Please design the end fitting that joins a spring balancer's rod to a robot's lower arm. Take the pin's axis and the bearing's mid-plane as datum. The bearing is a sealed spherical roller type, 40 × 80 × 28 mm, with a grease groove round the middle of its outer ring; it must be held both ways and greased in service. The rod is 40 mm thick, its end face lies 84 mm from the pin's axis, and an M24 stud stands 28 mm out of it.

The rod always pulls, with 15 to 37 kN, changing at every stroke of the arm. Cast faces of the arm stand 25 mm from the mid-plane on one side and 42 mm on the other. There's dust and coolant. 1,500 a year.

The pull rises and falls for the robot's whole life, so I choose 42CrMo4 and mill the eye from a block. The outline is simple and needs no forging die.

The eye is 40 mm thick, which leaves 5 mm to the nearer cast face. The bearing sits in a bore from one side, against a shoulder open to 72 mm, and a circlip in an 83.5 mm groove holds it. The ring round it is 14 mm thick. At the grease hole, its weakest section, 37 kN over about 1,080 mm² gives 34 MPa on average, which leaves room for bending and notches.

The shank tapers to 44 mm wide at the rod. Its M24 thread is 30 mm deep, and the hole ends 7 mm short of the bearing's bore. That needs the flat bottom that is drawn: a 21 mm drill has a point 6.3 mm long, which beyond the full depth would leave only 0.7 mm. So the drill stops with its tip 37 mm deep, and an end mill flattens the bottom at that depth. An M6 hole for a nipple enters from the side and meets the groove in the bearing's outer ring.

The model, in FreeCAD:

```python
"""Rod eye."""

import FreeCAD as App
import Part
from FreeCAD import Vector
from math import sin, tan

X, Y, Z = Vector(1, 0, 0), Vector(0, 1, 0), Vector(0, 0, 1)
PITCH = {3: 0.5, 4: 0.7, 5: 0.8, 6: 1, 8: 1.25, 10: 1.5, 12: 1.75, 16: 2, 20: 2.5, 24: 3}
LEAD_IN = 0.8  # chamfer of bores, spigots and shaft ends


def corners(points):
    """An outline as (start, middle, end) of each corner, from points (x, y, radius)."""
    path = []
    for before, here, after in zip([points[-1], *points], points, [*points[1:], points[0]]):
        p, r = Vector(here[0], here[1], 0), here[2]
        a = (Vector(before[0], before[1], 0) - p).normalize()
        b = (Vector(after[0], after[1], 0) - p).normalize()
        half = a.getAngle(b) / 2
        path.append((p + a * (r / tan(half)), p + (a + b).normalize() * (r / sin(half) - r), p + b * (r / tan(half))))
    return path


def both_sides(half):
    return [*half, *[(x, -y, r) for x, y, r in reversed(half)]]


def slab(outline, start, end):
    """An outline extruded along Z."""
    edges = []
    for (first, middle, last), following in zip(outline, [*outline[1:], outline[0]]):
        edges.append(Part.Arc(first, middle, last).toShape())
        edges.append(Part.LineSegment(last, following[0]).toShape())
    face = Part.Face(Part.Wire(edges))
    face.translate(Z * start)
    return face.extrude(Z * (end - start))


def bore(at, out, d, depth):
    mouth = Part.makeCone(d / 2 + LEAD_IN, d / 2, LEAD_IN, at, out * -1)
    return mouth.fuse(Part.makeCylinder(d / 2, depth - LEAD_IN, at - out * LEAD_IN, out * -1))


def tapped_hole(at, out, d, depth, thread):
    core = round(d - PITCH[d], 1) / 2
    wide = Part.makeCylinder(d / 2, thread, at, out * -1)
    return wide.fuse(Part.makeCylinder(core, depth - thread, at - out * thread, out * -1))


EYE_BEARING_OD = 80
EYE_BEARING_WIDE = 28
EYE_BEARING_SEAT = EYE_BEARING_OD - 0.012  # less the mean interference of the outer ring
EYE_SHANK = 84
EYE_R = 54
EYE_WIDE = 40
EYE_HOLE = tapped_hole(X * -EYE_SHANK, X * -1, 24, 37, 30)
EYE_GREASE_HOLE = tapped_hole(Y * -EYE_R, Y * -1, 6, 17, 8)  # onto the groove in the middle of the bearing's outer ring

EYE_OUTLINE = corners(both_sides([(-EYE_SHANK, -22, 3), (-24, -EYE_R, 45), (EYE_R, -EYE_R, EYE_R - 6)]))
EYE_BORES = [
    bore(Z * (EYE_WIDE / 2), Z, EYE_BEARING_SEAT, (EYE_WIDE + EYE_BEARING_WIDE) / 2),
    bore(Z * (-EYE_BEARING_WIDE / 2), Z, 72, (EYE_WIDE - EYE_BEARING_WIDE) / 2 + 1),
]
EYE_RECESS = Part.makeCylinder(83.5 / 2, 2.65, Z * (EYE_BEARING_WIDE / 2), Z)  # a circlip's groove in a bore

eye = slab(EYE_OUTLINE, -EYE_WIDE / 2, EYE_WIDE / 2)
for tool in [*EYE_BORES, EYE_RECESS, EYE_HOLE, EYE_GREASE_HOLE]:
    eye = eye.cut(tool)

result = eye.removeSplitter()
Part.show(result)
```
